- Function: keeps a sliding stop block down in its curved track when a robot's base axis runs into its end stop.
- Datum: base axis, rear at 180°; the shelf's top face is z = 0.
- Track: 56 mm wide, at 220 mm mean radius, open at z = 0. The iron beside it can be tapped.
- Block: 55.7 mm wide and about 120 mm long. Its 36 mm round nose stands up through this part and travels ±16°, then up to 13° more as a crash block gives.
- The striking dog, 44 mm across at 220 mm radius, passes with its end at z = 13.
- A zeroing pin, 4 mm thick at 244.5 mm radius, passes with its tip at z = 12.5.
- Room: neck at 167 mm radius, fence at 271 mm. The shelf's face is milled from 169 to 270 mm; beyond that a raw edge stands 3 mm high.
- Load: the dog pushes with 46 kN about 50 mm above the block's support, so the block tries to tip up.
- Dry, some grease. 600 a year.

Tipping decides this part. The moment is 46 kN × 50 mm = 2.3 kNm, and over a block 120 mm long it lifts one end with about 19 kN. I use 10 mm S355 plate, laser-cut and zinc-plated, which leaves 3 mm under the dog and 2.5 mm under the zeroing pin.

The slot is 38 mm wide, 2 mm more than the nose, so almost 9 mm of plate overlaps the block on each side. Its centreline runs 29° each way: 16° of travel and 13° of crushing.

Sixteen M8 screws sit in two rows, at 182 and 258 mm radius, 10 mm outside the track's edges. That keeps the lever from the block's edge short, and the button heads stand outside the dog's path, and 4.5 mm outside the pin's. The plate spans 170 to 269 mm radius, which leaves 1 mm to the raw edge on each side; the screws' play in their 9 mm holes is only 0.5 mm each way.

The part in build123d (millimetres):

```python
"""Track lid."""

from collections import namedtuple
from math import acos, asin, cos, degrees, radians, sin, tan
from build123d import *

X, Y, Z = Vector(1, 0, 0), Vector(0, 1, 0), Vector(0, 0, 1)
Holes = namedtuple("Holes", "plane spots d depth tap sink ream through lead", defaults=(0, None, False, False, 0))
BoltCircle = namedtuple("BoltCircle", "count d thread first")
Reducer = namedtuple("Reducer", "length nose output body flange flange_from flange_to case_bolts output_bolts bore race o_ring hub", defaults=(0,))
BlockClamp = namedtuple("BlockClamp", "size rise bore screw")


def facing(origin, way, across=None):
    """The plane at origin whose normal is way."""
    return Plane(origin, across or (Y if abs(Vector(way).X) > 0.99 else X), way)


def at_spot(plane, spot, height=0):
    return Plane(plane.from_local_coords((*spot, height)), plane.x_dir, plane.z_dir)


def polar(r, angle):
    return (r * cos(radians(angle)), r * sin(radians(angle)))


def swung(corners, angle):
    """Corners or spots turned about the origin."""
    c, s = polar(1, angle)
    return [(u * c - v * s, u * s + v * c, *r) for u, v, *r in corners]


def ring_of(bolts):
    return [polar(bolts.d / 2, bolts.first + 360 * k / bolts.count) for k in range(bolts.count)]


def grid(us, vs):
    return [(u, v) for u in us for v in vs]


def sector(r0, r1, a0, a1, corner=0):
    """Corners of a ring sector; rounded corners lie beyond its angles."""
    def end(r, a, way):
        return (*(p + q for p, q in zip(polar(r, a), polar(corner, a + 90 * way))), corner)

    def arc(r):
        count = 1 + int((a1 - a0) // 180)
        half = (a1 - a0) / count / 2
        return [(*polar(r / cos(radians(half)), a0 + (2 * k + 1) * half), r) for k in range(count)]

    return [end(r0, a0, -1), end(r1, a0, -1), *arc(r1), end(r1, a1, 1), end(r0, a1, 1), *reversed(arc(r0))]


PAD = 20
RANGE = {"A1": [-185, 185], "A2": [-45, 125], "A3": [-210, 68], "A4": [-350, 350], "A5": [-120, 120], "A6": [-350, 350]}
CLEAR = {3: 3.4, 4: 4.5, 5: 5.5, 6: 6.6, 8: 9, 10: 11, 12: 13.5, 16: 17.5, 20: 22}  # ISO 273 medium
GAUGE_REACH, GAUGE_LONG_REACH, GAUGE_GAP = 36, 100, 2.5  # from a gauge's seat, and from its pin at rest, to the notched face
NOTCH_D, NOTCH_LAND = 8, 0.2


def notch(gauge, reach=GAUGE_REACH):
    """The cone that a drill's point leaves under a gauge."""
    return Holes(gauge.offset(GAUGE_GAP - reach), [(0, 0)], NOTCH_D, GAUGE_GAP + NOTCH_LAND)


MAIN_REDUCER = Reducer(140, 8, 280, 328, 370, 58, 88, BoltCircle(16, 348, 12, 11.25), BoltCircle(12, 210, 16, 15), 52, 18, (323, 3))
DRAIN_R = 90
DRAIN_D = 8
DRAIN_RECESS = (18, 1.5)
DRUM_D = 730
DRUM_WALL = 2
DECK_Z = 122
A1_Z = 430
DRAIN = facing((167, 0, 412), X)
FOOT_ANGLES = (0, 90, 180, 270)
FOOT_Z, FOOT_BOLT, FOOT_BOLT_R, FOOT_PIN = 52, 105, 402, 20
FOOT_BOLTS = grid((-FOOT_BOLT, FOOT_BOLT), (-FOOT_BOLT_R,))
INLET = facing((-385, 0, 190), -X, -Y)  # the connector box at the rear
INLET_HALF_HEIGHT = 80
INLET_DEPTH = 64
INLET_WALL = 16
INLET_FLOOR = INLET.offset(-INLET_DEPTH)
DATA_GROMMET = (16, 7.2)  # hole and bore
TRACK_R = 220
TRACK_DEPTH = 45
TRACK_Z = 400
SHELF_R = 280
SLIDER_HALF_ANGLE = 16
SLIDER_NOSE_D = 36
DOG_D = 44
TRACK_BUFFER, TRACK_BUFFER_RECESS, TRACK_BUFFER_GIVE = (50, 80, 46), 1.2, 13  # width, length and height; it gives so many degrees
SLIDER_TRAVEL = round(RANGE["A1"][1] + 1 - 180 + 2 * degrees(asin((DOG_D + SLIDER_NOSE_D) / (4 * TRACK_R))))
TRACK_HALF_ANGLE = SLIDER_TRAVEL + SLIDER_HALF_ANGLE + degrees(asin(TRACK_BUFFER[1] / 2 / TRACK_R))  # to the middle of each block
TRACK_ENDS = [facing(Z * (TRACK_Z - TRACK_DEPTH - TRACK_BUFFER_RECESS), Z, (*polar(-1, s * TRACK_HALF_ANGLE), 0)) for s in (-1, 1)]
TRACK_LID, TRACK_LID_OUTLINE = 10, sector(170, 269, 124, 236, 8)
A1_GAUGE = facing((*polar(244.5, 115), TRACK_Z + TRACK_LID + GAUGE_LONG_REACH), Z)  # its pin passes between the slider's nose and the lid's screws
LOOP_R, LOOP_CLAMP_ANGLES = 324, (125, 125, 215, 255)  # the first clamp is on the base, the others are under the column
LOOP_CLAMP = BlockClamp((72, 30, 60), 30, 47.5, 29)
BRANCH_CLAMP = BlockClamp((59, 30, 42), 21, 28, 20)
TRAY_SPOTS = [polar(SHELF_R - 5.5, a) for a in range(-129, 112, 40)]
GLIDE_PAD_FACE = Plane.XY.offset(INLET.origin.Z + INLET_HALF_HEIGHT)
LINER_SCREW_ANGLES, LINER_SCREW_Z = [s * (180 - a) for a in (4, TRACK_HALF_ANGLE) for s in (1, -1)], TRACK_ENDS[0].origin.Z - 3
LINER_SCREWS = [facing((*polar(SHELF_R, a), LINER_SCREW_Z), (*polar(1, a), 0), Z) for a in LINER_SCREW_ANGLES]
DATA_SOCKET_AT = (34, 0)
EARTH_AT = (34, -42)
FOOT_EARTH_AT = (-FOOT_BOLT_R, -52)
EARTH_BLOCK_AT = (14, 44)
EARTH_BLOCK_SCREWS = grid((-36.5, 36.5), (0,))


def all_feet(spots):
    return [spot for a in FOOT_ANGLES for spot in swung(spots, a)]


def clamp_spots(k):
    return [polar(LOOP_R + side * (LOOP_CLAMP if k < 2 else BRANCH_CLAMP).screw, LOOP_CLAMP_ANGLES[k]) for side in (-1, 1)]


DRUM_SCREW_Z = 109
DRUM_SCREW_ANGLES = (6, 56, 106, 156)
DRUM_SCREWS = [side * a for side in (1, -1) for a in DRUM_SCREW_ANGLES]
BASE_HOLES = {
    "feet": Holes(Plane.XY.offset(FOOT_Z), all_feet(FOOT_BOLTS), CLEAR[20], FOOT_Z - PAD, sink=(44, 4.5), through=True),
    "pins": Holes(Plane.XY.offset(FOOT_Z), all_feet([(0, -FOOT_BOLT_R)]), FOOT_PIN, FOOT_Z - PAD, ream=True, through=True),
    "reducer": Holes(facing((0, 0, 395), -Z), ring_of(MAIN_REDUCER.output_bolts), CLEAR[16], 35, through=True),
    "track": Holes(Plane.XY.offset(TRACK_Z), [polar(TRACK_R + r, 180 + a) for r, a in grid((-38, 38), range(-49, 50, 14))], 8, 21, 17),
    "notch": notch(A1_GAUGE, GAUGE_LONG_REACH),
    "drain": Holes(Plane.XY.offset(A1_Z), [(DRAIN_R, 0)], DRAIN_D, A1_Z - DRAIN.origin.Z, sink=DRAIN_RECESS),
    "drain plug": Holes(DRAIN, [(0, 0)], 12, DRAIN.origin.X - DRAIN_R + 6, 16, sink=(20, 2)),
    "cable clamp": Holes(Plane.XY.offset(DECK_Z), clamp_spots(0), 6, 12, 10.5),
    "earth": Holes(INLET_FLOOR, [EARTH_AT], 6, 12, 10.5, sink=(20, 2)),
    "foot earth": Holes(Plane.XY.offset(FOOT_Z), [FOOT_EARTH_AT], 6, 16, 13, sink=(20, 2)),
    "earth block": Holes(at_spot(INLET_FLOOR, EARTH_BLOCK_AT), EARTH_BLOCK_SCREWS, 4, 11.5, 9.5),
    "tray": Holes(Plane.XY.offset(DECK_Z), TRAY_SPOTS, 6, 12, 10.5),
    "glide pad": Holes(GLIDE_PAD_FACE, grid((-335,), (-50, 50)), 6, 12, 10.5),
    **{f"liner {k}": Holes(plane, [(0, 0)], 6, 14, 11) for k, plane in enumerate(LINER_SCREWS[:2])},
    **{f"block {k}": Holes(plane, [(0, 0)], CLEAR[6], 22) for k, plane in enumerate(LINER_SCREWS[2:])},
    **{f"block thread {k}": Holes(plane.offset(-22), [(0, 0)], 6, 14, 14, through=True) for k, plane in enumerate(LINER_SCREWS[2:])},
    "data grommet": Holes(INLET_FLOOR, [DATA_SOCKET_AT], DATA_GROMMET[0], INLET_WALL, through=True),
    "inlet": Holes(INLET, grid((-70, 70), (-60, 60)), 6, 16, 13),
    **{f"drum {a}": Holes(facing((*polar(DRUM_D / 2 - DRUM_WALL, a), DRUM_SCREW_Z), (*polar(1, a), 0), Z), [(0, 0)], 6, 16, 12) for a in DRUM_SCREWS},
}


def outline(corners):
    """A closed wire through corners (u, v), or (u, v, radius) where they are rounded."""
    points = [Vector(c[0], c[1]) for c in corners]
    ends, edges = [], []
    for k, (corner, p) in enumerate(zip(corners, points)):
        r = corner[2] if len(corner) > 2 else 0
        a, b = (points[k - 1] - p).normalized(), (points[(k + 1) % len(points)] - p).normalized()
        half = acos(max(-1, min(1, a.dot(b)))) / 2
        reach = r / tan(half)
        ends.append((p + a * reach, p + (a + b).normalized() * (r / sin(half) - r) if r else None, p + b * reach))
    for k, (start, middle, end) in enumerate(ends):
        following = ends[(k + 1) % len(ends)][0]
        if middle:
            edges.append(Edge.make_three_point_arc(start, middle, end))
        if (following - end).length > 1e-6:
            assert (following - end).dot(points[(k + 1) % len(ends)] - points[k]) > 0, f"the radius at {corners[k]} is too large"
            edges.append(Edge.make_line(end, following))
    return Wire(edges)


def sheet_piece(corners, thick, holes=(), windows=()):
    """A flat blank with round holes (diameter, spots) and windows."""
    with BuildPart() as piece:
        with BuildSketch():
            add(Face(outline(corners)))
            for d, spots in holes:
                with Locations(*spots):
                    Circle(d / 2, mode=Mode.SUBTRACT)
            for window in windows:
                add(window, mode=Mode.SUBTRACT)
        extrude(amount=thick)
    return piece.part


reach = SLIDER_TRAVEL + TRACK_BUFFER_GIVE
with BuildSketch() as slot:
    SlotArc(Edge.make_circle(TRACK_R, start_angle=180 - reach, end_angle=180 + reach), SLIDER_NOSE_D + 2)

result = sheet_piece(TRACK_LID_OUTLINE, TRACK_LID, [(CLEAR[8], BASE_HOLES["track"].spots)], [slot.face()])
```
